One pin, 20,000 a year, holds a small caster together and must leave its fork free to turn. Going down from the underside of the fixed plate (0.9 mm thick, 3.7 mm hole), there come a gap of 0.3 mm, the fork's crown of 0.9 mm with a 5.6 mm hole, a row of 2.5 mm balls that needs 0.25 mm of play, and a cup with a floor of 0.9 mm and a 5.1 mm hole, which the pin has to back. The roller, 12.8 mm in radius, has its centre 13 mm off the pin's axis and 17.6 mm below the plate's underside at the pin, and its load of 3 N tries to tip the fork; the upper balls stand at 7.7 mm radius, the lower ones at 5 mm.

What matters is the distance between plate and cup, since it sets the play of the balls. It adds up to 0.3 + 0.9 + 0.25 + 2.5 + 0.9 = 4.85 mm, and I build it into the pin as a 5 mm shank with a shoulder at the top. The shoulder seats on the plate, so riveting the end can't squeeze the fork.

The pull is small. The roller acts 5.3 mm outside the upper balls, and the lower ones hold at 12.7 mm from there, so the pin takes 3 × 5.3 / 12.7 = 1.3 N. Soft C10C steel is enough, and it rivets well. Cold heading forms head and shoulder without chips; zinc keeps off rust.

The head is 10 mm across and 1.3 mm high. It backs the cup's floor and passes the roller with more than 1 mm. The 3.6 mm tail goes through the plate and is spread to 5.6 mm.

The part in CadQuery (millimetres):

```python
"""Kingpin. Its shoulder seats on the plate, so that peening the tail leaves the fork free.

z = 0 is the plate's top face round its middle, which is dished by 1.7; the underside that the shoulder meets is at z = -2.6.
"""

import cadquery as cq

SHEET_T = 0.9
BALL_D = 2.5
RACE_PLAY = 0.25
PLATE_DEPTH = 1.7
FORK_PLAY = 0.3
KINGPIN_D, KINGPIN_HEAD, KINGPIN_TAIL_D, KINGPIN_SET = 5, (10, 1.3), 3.6, (5.6, 1.1)
PLATE_SEAT_Z = -PLATE_DEPTH - SHEET_T
FORK_SEAT_Z = PLATE_SEAT_Z - FORK_PLAY
CUP_Z = FORK_SEAT_Z - SHEET_T - RACE_PLAY - BALL_D
KINGPIN_Z = CUP_Z - SHEET_T


def rivet_head(size, z, way):
    """A pan head on the level z that rises that way."""
    diameter, height = size
    return (
        cq.Workplane("XY", origin=(0, 0, z))
        .circle(diameter / 2)
        .extrude(way * height)
        .faces(">Z" if way > 0 else "<Z")
        .edges()
        .fillet(0.7 * height)
    )


shank = (
    cq.Workplane("XY", origin=(0, 0, KINGPIN_Z))
    .circle(KINGPIN_D / 2)
    .extrude(PLATE_SEAT_Z - KINGPIN_Z)
)
tail = (
    cq.Workplane("XY", origin=(0, 0, PLATE_SEAT_Z))
    .circle(KINGPIN_TAIL_D / 2)
    .extrude(SHEET_T)
)
pin = (
    rivet_head(KINGPIN_HEAD, KINGPIN_Z, -1)
    .union(shank)
    .union(tail)
    .union(rivet_head(KINGPIN_SET, -PLATE_DEPTH, 1))
)

result = pin
```
